Each folding arm of a small quadcopter turns on one of these, so 200,000 a year are needed. Measured up from the underside of the fixed hinge barrel: the barrel has a 4.0 mm recess, 0.7 mm deep, then a 2.46 mm bore up to 6.2 mm; the arm's hub has a 2.65 mm bore from 9.6 to 18.65 mm; a DIN 6799 clip of size 1.9, 0.5 mm thick, must hold the hub down there against a 16 to 25 N spring; and the shell above has a blind hole, 2.54 mm wide, from 19.3 to 21.7 mm that steadies the end. The arm lifts with 1 N at 100 mm, and the aircraft is used outdoors.

A plain 2.5 mm shank suits all three bores: 0.04 mm of press in the barrel, 0.15 mm of play in the hub, and a slip fit in the shell. If the shell gave no support at all, the shank would see 100 N mm / 1.53 mm³ = 65 MPa, which low-carbon steel carries easily.

At 200,000 a year it is cold headed from C10C wire. The 3.8 x 0.7 mm head fills the recess flush and stops the spring from drawing the pin up through the barrel. The tip gets a 0.3 mm chamfer to find its hole, and ends at 21.4 mm, 0.3 mm short of the bottom.

The clip's groove is turned afterwards: 1.9 mm across and 0.55 mm wide, starting at 18.65 mm. It sits close to the supported end, where bending is small. Nickel plating protects the steel outdoors.

The part in build123d (millimetres):

```python
"""Hinge pin."""

from build123d import *

HUB_H = 9
PIN_D = 2.5
PIN_L = 20
PIN_HEAD_D = 3.8
PIN_HEAD_H = 0.7
CLIP_GROOVE = 1.9
CLIP_GROOVE_W = 0.55
BARREL_DEPTH = 7.8
BARREL_FLOOR = 1.4
HUB_GAP = 0.4
SLEEVE_H = HUB_H + 0.05
CLIP_Z = BARREL_DEPTH + HUB_GAP + SLEEVE_H


def hinge_pin_profile(groove_d=CLIP_GROOVE):
    """Radius and height from the head to the tip. z = 0 is the upper face of the barrel's floor, 1.4 above the underside from which the brief measures."""
    r, head, seat = PIN_D / 2, PIN_HEAD_D / 2, PIN_HEAD_H - BARREL_FLOOR
    groove = [(r, CLIP_Z), (groove_d / 2, CLIP_Z), (groove_d / 2, CLIP_Z + CLIP_GROOVE_W), (r, CLIP_Z + CLIP_GROOVE_W)] if groove_d < PIN_D else []
    return [(0, -BARREL_FLOOR), (head - 0.2, -BARREL_FLOOR), (head, 0.2 - BARREL_FLOOR), (head, seat), (r, seat), *groove, (r, PIN_L - 0.3), (r - 0.3, PIN_L), (0, PIN_L)]


with BuildPart() as pin:
    with BuildSketch(Plane.XZ):
        Polygon(*hinge_pin_profile(), align=None)
    revolve(axis=Axis.Z)

result = pin.part
```
